Under the table of a laser cutter, each scrap hopper needs a short passage that leads its fumes to the suction duct. A machine has eight, so plan for 1,600 a year.

Take the port's axis as datum, level and square to the duct, and measure from the duct's middle. The duct's wall lies at 100. A flat damper blade slides along it, with its outer face at 103, and must never be touched. The hopper's wall crosses the axis at 178.9. It slopes at 60 degrees to the floor and comes nearer to the duct toward the top. The ports in duct and hopper are 186 wide and 86 high, seen along the axis, with corners of radius 20.

The passage hangs from the hopper alone. It carries hot fumes, dust and some sparks, and no load but its own weight.

A rectangular tube of 200 x 100 x 4 already has the right shape. Its bore of 192 x 92 mm surrounds the 186 x 86 ports with 3 mm on every side, so no edge stands in the flow. Folding the same passage from sheet would add four bends and a seam to each of 1,600 pieces; here two saw cuts finish it.

The duct end is cut square at 105 mm, which keeps it 2 mm off the damper's blade. The other end is mitred by 30 degrees to lie flat on the 60 degree hopper wall, where it is welded all round. That makes the piece 73.9 mm long on its axis, about 45 mm along the top and 103 mm along the bottom.

S235 welds to the hopper without trouble, and the 4 mm wall stands sparks and welding heat.

The model, in FreeCAD:

```python
"""Fume branch. The x axis is the port's axis and runs toward the hopper, with z up; the origin is at the duct end, 105 from the duct's middle."""

import math
import FreeCAD as App
import Part
from FreeCAD import Vector

SKIRT = 168
SHEET = 2
LOW_GIRDER = (150, 150, 6)
BED_BOTTOM = SKIRT + SHEET
LOW_TOP, CROSS_TOP = BED_BOTTOM + LOW_GIRDER[1], 700
CART_ROOF = 1.5
HOPPER_X = 395
HOPPER_MOUTH = 372
HOPPER_SLOPE = 60
HOPPER_DEPTH, HOPPER_LEAN = CROSS_TOP - LOW_TOP - CART_ROOF, 1 / math.tan(math.radians(HOPPER_SLOPE))
HOPPER_BASE = HOPPER_MOUTH - HOPPER_DEPTH * HOPPER_LEAN
DUCT = (200, 220)
PIPE_Z = LOW_TOP + DUCT[1] / 2
BRANCH = (200, 100, 4)
BRANCH_X = DUCT[0] / 2 + 5
PORT_RISE = PIPE_Z - CROSS_TOP + HOPPER_DEPTH
BRANCH_L = HOPPER_X - HOPPER_BASE - BRANCH_X - PORT_RISE * HOPPER_LEAN


def rounded_bar(span, u, v, radius):
    """A bar along x, u wide in y and v high in z, with its long edges rounded."""
    bar = Part.makeBox(span[1] - span[0], u, v, Vector(span[0], -u / 2, -v / 2))
    return bar.makeFillet(radius, [e for e in bar.Edges if e.BoundBox.XLength > 1])


def tube(span, section):
    """Cold-formed hollow section, EN 10219."""
    u, v, wall = section
    outer = rounded_bar(span, u, v, 2 * wall)
    inner = rounded_bar(span, u - 2 * wall, v - 2 * wall, wall)
    return outer.cut(inner)


length = BRANCH_L
section = BRANCH
mitres = (0, 90 - HOPPER_SLOPE)

reach = max(section)
start, end = (reach * math.tan(math.radians(m)) for m in mitres)
corners = [(-start, -reach), (length + end, -reach), (length - end / 2, reach / 2), (start / 2, reach / 2)]
points = [Vector(x, -reach, z) for x, z in corners]
envelope = Part.Face(Part.makePolygon(points + points[:1])).extrude(Vector(0, 2 * reach, 0))
piece = tube((-reach, length + reach), section).common(envelope)

result = piece.removeSplitter()
Part.show(result)
```
